Seal for a round cable that passes from a motor into a screwed-on plastic outlet.
- Cable: jacket 7.0 mm across.
- Motor side: a flat face with a 7.2 mm hole. The joint between stator frame and rear bracket crosses it, 1.5 mm from the hole's centre and so under the seal; liquid gasket fills the seam.
- Room in the outlet, measured from that face: 12.2 mm across for the first 1.2 mm, then a cone from 10.0 to 8.6 mm over the next 5 mm, then nearly straight to 15.4 mm.
- One piece has to seal both leaks: along the jacket, and between outlet and face.
- The outlet's two M2 screws supply all the force.
- IP55; oil mist; warm housing.
- It is slid on the cable before the outlet.
- 20,000 a year.

Oil and warmth point to NBR, compression-moulded with the parting at the foot.

For the face I give it a lip 11.3 mm across and 1.5 mm thick. The outlet leaves it 1.2 mm, so it is squeezed by 20%, and the 0.45 mm round its edge lets it spread.

For the jacket it has a cone 0.23 mm larger in radius than its room. That squeezes the wall by 14% at the root and 20% near the nose, on to a bore of 7.0 that slides on without stretching. Small M2 screws couldn't close a block of rubber that filled its space, so the cone stops 0.5 mm short of the end of the taper, and the rubber can swell into the straight part beyond.

The nose has a 0.4 mm chamfer to find the outlet's mouth. Total length is 5.7 mm.

CAD program (FreeCAD, mm):

```python
"""Power bush."""

import FreeCAD as App
import Part
from FreeCAD import Vector

LEAD = 0.4  # lead-in chamfers
POWER_D = 7
POWER_BUSH = (10, 8.6, 5, 15.4)  # foot, tip and length of the cone that squeezes it, and the end of the room beyond
LIP_W = 0.65
LIP_ROOM = 1.2
LIP_SQUEEZE = 0.3
BUSH_SQUEEZE, BUSH_SHORT = 0.23, 0.5  # its cone grips the jacket over the screws' last 1.6, squeezed by 14 to 20%, and swells into the room beyond its nose


def section(points):
    """Half a section through (r, z) points, to revolve."""
    corners = [Vector(r, 0, z) for r, z in points]
    return Part.Face(Part.makePolygon(corners + corners[:1]))


def make_bush(cable, foot, tip, cone, _):
    """As moulded; its nose is chamfered to lead it into the outlet."""
    lip, top = LIP_ROOM + LIP_SQUEEZE, LIP_ROOM + cone - BUSH_SHORT
    root, nose = [(foot + (tip - foot) * (z - LIP_ROOM) / cone) / 2 + BUSH_SQUEEZE for z in (lip, top - LEAD)]
    half = section([(cable / 2, 0), (foot / 2 + LIP_W, 0), (foot / 2 + LIP_W, lip), (root, lip), (nose, top - LEAD), (nose - LEAD, top), (cable / 2, top)])
    return half.revolve(Vector(0, 0, 0), Vector(0, 0, 1), 360)


result = make_bush(POWER_D, *POWER_BUSH)
Part.show(result)
```
